We need the rear cover of a mobile robot's base, 20 a year. It must come off for repairs, and give quick access to the electronics without coming off.

From the floor under the drive axle (sideways, rearward, up):
- The deck lies on top, its underside 316 up. Its edge turns at 190/272, 155/350 and 95/386.
- Side panels end 251.5 rearward, outer faces at 190, bottoms 25 up.
- Posts have outer faces at 188, centred 262 rearward, with M4 nuts at 53, 150, 207 and 291 up.
- A service panel, 168 wide and 240 high, lies on the rear face, centred 182 up. It has M4 screws at 140 × 220. The fan and switch on it reach inward, within 67 each side, 92 above and 96 below its centre.
- Two M18 ultrasonic sensors look rearward at ±60, 48 up.

It is wiped with disinfectant. A 230 V inverter stands behind it, so the cover must be earthed, through its screws to the earthed posts.

The deck's edge already gives an outline of straight facets, so one laser-cut sheet with six folds closes the whole rear. It is 2 mm 5052-H32, powder coated against disinfectant. It runs from 25 to 316 mm up, and its front edges leave a 1 mm seam to the side panels. Four M4 screws on each side hold it to the posts through 4.5 mm holes. The seats under their heads are masked from the coat, 9 mm across, so that the 7.6 mm heads press on bare metal all round and the screws earth the cover. The bare rim round each head is sealed against disinfectant with clear lacquer once the screw is tight.

The service opening is 144 × 200 mm with 8 mm corners. Fan and switch pass through it with at least 4 mm to spare, so the panel comes off with everything still mounted. The panel overlaps the opening by 12 mm at the sides and 20 mm at top and bottom.

A 2 mm sheet is too thin for a lasting M4 thread. Four 5.4 mm holes therefore take self-clinching nuts, pressed in before coating. The sensors pass through 18.4 mm holes and clamp with their own nuts.

The model, in build123d:

```python
"""Tail."""

from build123d import *

SKIN = 2  # cover sheet, also its inside bend radius
SEAM = 1  # gap between two covers
HALF_W = 190
SKIRT_Z = 25
DECK_Z = 318
REAR_SEAM_Y = 252
TAIL = [(HALF_W, 272), (155, 350), (95, 386)]  # where the deck's edge turns
PANEL_SCREW_Y, PANEL_SCREW_Z = (-298, -70, 70, 262), (53, 150, 207, 291)
SERVICE_Z = 182
SERVICE_OPENING, SERVICE_PITCH = (144, 200), (140, 220)
WHEEL_WAY = 154
PROFILE = 20
POST_Y = (PANEL_SCREW_Y[0], -(WHEEL_WAY + PROFILE) / 2, (WHEEL_WAY + PROFILE) / 2, PANEL_SCREW_Y[3])
SONAR_D = 18
SONAR_REAR = (60, 48)
CLEAR = {3: 3.4, 4: 4.5, 5: 5.5, 6: 6.6}
CLINCH = {3: (4.2, 6.3, 1.5), 4: (5.4, 7.9, 2), 6: (8.7, 11, 4)}  # hole, body and height of a self-clinching nut
WALL_TOP = DECK_Z - SKIN


def pair(x, y):
    return [(x, y), (-x, y)]


def mirrored(points):
    return [(-x, y) for x, y in reversed(points)]


TAIL_FACE = Plane((0, TAIL[2][1], 0), (-1, 0, 0), (0, 1, 0))


def beside(points, by, closed=False):
    """The line through the points, shifted to its left."""
    corners = [Vector(p) for p in points]
    ends = corners[1:] + corners[:closed]
    sides = [Vector(0, 0, 1).cross(b - a).normalized() for a, b in zip(corners, ends)]
    before, after = (sides[-1:] + sides[:-1], sides) if closed else (sides[:1] + sides, sides + sides[-1:])
    return [tuple(p + (m + n) * (by / (1 + m.dot(n))))[:2] for p, m, n in zip(corners, before, after)]


def outline(points, radii=0):
    """A polygon with rounded corners: one radius for all, or one for each."""
    radii = radii if isinstance(radii, list) else [radii] * len(points)
    with BuildSketch(mode=Mode.PRIVATE) as sketch:
        area = sum(a[0] * b[1] - b[0] * a[1] for a, b in zip(points, points[1:] + points[:1]))
        Polygon(*(points if area > 0 else points[::-1]), align=None)
        for point, radius in zip(points, radii):
            if radius:
                fillet(sketch.vertices().sort_by_distance(point)[0], radius)
    return sketch.sketch


def folded(points, t=SKIN, radii=None):
    """The section of a sheet that lies to the left of the points, with these inside radii at its bends."""
    radii = radii or [t] * (len(points) - 2)
    left = [(Vector(b) - Vector(a)).cross(Vector(c) - Vector(b)).Z > 0 for a, b, c in zip(points, points[1:], points[2:])]
    near = [0, *(r + t * turn for r, turn in zip(radii, left)), 0]
    far = [0, *(r + t * (not turn) for r, turn in zip(radii, left)), 0]
    return outline(points + beside(points, t)[::-1], near + far[::-1])


def holes(points, d, plane=Plane.XY, depth=None):
    """Tools to cut round holes in the open part: through all, or from the plane to that depth."""
    with BuildSketch(plane, mode=Mode.PRIVATE) as sketch:
        with Locations(*points):
            Circle(d / 2)
    return extrude(sketch.sketch, amount=-depth if depth else 1000, both=not depth, mode=Mode.PRIVATE)


def cut(*tools):
    add(list(tools), mode=Mode.SUBTRACT)


def panel_holes(y, heights):
    return holes([(y, z) for z in heights], CLEAR[4], Plane.YZ)


half = [(HALF_W, REAR_SEAM_Y + SEAM / 2), *TAIL]
with BuildPart() as tail:
    extrude(Plane.XY.offset(SKIRT_Z) * folded(half + mirrored(half)), WALL_TOP - SKIRT_Z)
    cut(panel_holes(POST_Y[3], PANEL_SCREW_Z))
    with BuildSketch(TAIL_FACE):  # service opening, clinch nuts and ultrasonic sensors
        with Locations((0, SERVICE_Z)):
            RectangleRounded(*SERVICE_OPENING, 8)
            with GridLocations(*SERVICE_PITCH, 2, 2):
                Circle(CLINCH[4][0] / 2)
        with Locations(*pair(*SONAR_REAR)):
            Circle(SONAR_D / 2 + 0.2)
    extrude(amount=-SKIN, mode=Mode.SUBTRACT)

result = tail.part
```
